A robot vacuum's dust bin has a port in its rear wall, through which a dock sucks it empty. While the robot cleans, its own fan pulls the bin up to 7 kPa below the air outside, and the port must then stay shut. When the dock pulls from outside with a similar suction, it must open wide by itself.

Take the port's centre as zero. The port is 27.4 mm wide and 20.7 mm high, with rounded corners. The wall around it can be recessed up to 2 mm to suit your part, which must not stand proud, because the bin slides past a foam frame. That frame's window spans 16.9 mm to each side, 12.4 mm down and 11.4 mm up; whatever moves must pass through it. The wall ends 18 mm above zero. Fine dust, hair and some damp; emptied daily. One per robot, 300,000 a year.

A one-way valve that sees dust and hair should have no hinge pin, so a plain sheet of rubber does it. EPDM stands damp and ageing, and a steel-rule die cuts it from sheet with a cheap tool.

The flap is 31 x 27.4 mm and 1.5 mm thick, set flush in the wall's outer face. Suction inside pulls it onto its seat with 0.007 x 27.4 x 20.7 = 4 N; suction outside swings it open.

Only the top 4.5 mm is glued, and the rubber bends just below. That strip lies behind the foam frame, which helps to hold it. The free part clears the window by 1.4 mm at each side and 0.5 mm at the foot.

It overlaps the port by 1.8 mm at the sides and 1.6 mm at the foot. The foot is the weak spot: whether the sheet sags enough at full suction to draw that edge in must be tested.

The model, in build123d:

```python
"""Emptying flap. The port's centre, the brief's zero, lies here at x = -33.5, y = 58.55.
Y points up the wall; the flap's outer face is on z = 0, and z runs into the bin."""

from build123d import *

DRAFT = 0.6
EMPTYING_X = (-52, -15)


def upward(shape):
    return [face if face.normal_at().Z > 0 else -face for face in shape.faces()]


def poly(points, r=0):
    clockwise = sum((b[0] - a[0]) * (b[1] + a[1]) for a, b in zip(points, [*points[1:], points[0]])) > 0
    with BuildSketch() as sketch:
        Polygon(*(points[::-1] if clockwise else points), align=None)
        if r:
            fillet(sketch.vertices(), r)
    return Sketch(upward(sketch.sketch))


def rect(x0, x1, y0, y1, r=0):
    return poly([(x0, y0), (x1, y0), (x1, y1), (x0, y1)], r)


ADD = Mode.ADD
LOOSE = Mode.PRIVATE


def pad(sketch, z0, z1, draft=DRAFT, mode=ADD, plane=Plane.XY):
    """Extrudes a sketch from z0, where it has its size, to z1, narrowing by the draft."""
    body = extrude(upward(sketch), abs(z1 - z0), dir=(0, 0, 1), taper=draft, mode=LOOSE)
    body = plane.location * Pos(0, 0, z0) * (body if z1 > z0 else body.mirror(Plane.XY))
    if mode != LOOSE:
        add(body, mode=mode)
    return body


def plate(sketch, z0, z1, mode=ADD, plane=Plane.XY):
    return pad(sketch, z0, z1, 0, mode, plane)


FLAP = (EMPTYING_X[0] + 3, EMPTYING_X[1] - 3, 46.6, 74)
FLAP_THICK = 1.5

with BuildPart() as flap:
    plate(rect(*FLAP, 2), 0, FLAP_THICK)

result = flap.part
```
